A robot's turret may swing 170 degrees each way. One degree later a lug under it runs against a fixed steel blade, and a buffer on each flank of the blade softens the meeting.

Datum: the turning axis and the floor.
- Blade: 12 mm thick, radial, from radius 174 to 214, its top at height 149.
- Lug: 24 mm wide with flat flanks parallel to its own radial centreline, from radius 173 to 194, and from height 127 up.
- At contact, the centrelines of lug and blade are 9 degrees apart.
- The turret's underside turns at height 152.
- Load: the drive's peak pushes with 6.5 kN. After a full-speed blow, blade and buffers are replaced together.
- Oil and coolant mist; 800 a year.

At contact the lug's flank stands 9 degrees to the blade's, so a parallel block would be hit on one edge. The buffer is a wedge instead: 9.4 mm thick at radius 174 and 12.6 mm at 194, which fills the gap and meets the lug flat.

It is 20 mm long and 20 mm high, from height 128 to 148, inside the overlap of lug and blade and clear of the turret. The drive's peak puts 6,500 N / 400 mm² = 16 MPa on it. That calls for hard rubber, and I take NBR of 90 Shore A, which also stands oil.

The wedge has one constant section, so it is sawn from sheet or bar without a mould. It is glued to the blade and thrown away with it.

The part in CadQuery (millimetres):

```python
"""Buffer. The origin is on the turning axis, 138 above the floor, at the buffer's mid-height; x runs outward along the blade's centreline."""

import math
import cadquery as cq


def oblong(u0, u1, v0, v1, r):
    return [(u0, v0, r), (u1, v0, r), (u1, v1, r), (u0, v1, r)]


J1_RANGE = 170
OVERRUN = 1


def buffer_wedge(inner, outer, blade, lug, span):
    """A buffer on the flank of a stop's blade, between two radii; the lug meets it flat just beyond that span."""
    a = math.radians(180 - span - OVERRUN)
    return [(inner, blade / 2), (outer, blade / 2), *((r, round((r * math.sin(a) - lug / 2) / math.cos(a), 1)) for r in (outer, inner))]


J1_STOP_X = -194
STOP_FOOT = (40, 112, 16)
J1_LUG = oblong(173, 194, -12, 12, 3)

STOP_BLADE = 12
BUFFER, BUFFER_WIDTH = buffer_wedge(-J1_STOP_X - STOP_FOOT[0] / 2, J1_LUG[1][0], STOP_BLADE, 2 * J1_LUG[2][1], J1_RANGE), 20

result = cq.Workplane("XY").polyline(BUFFER).close().extrude(BUFFER_WIDTH / 2, both=True)
```
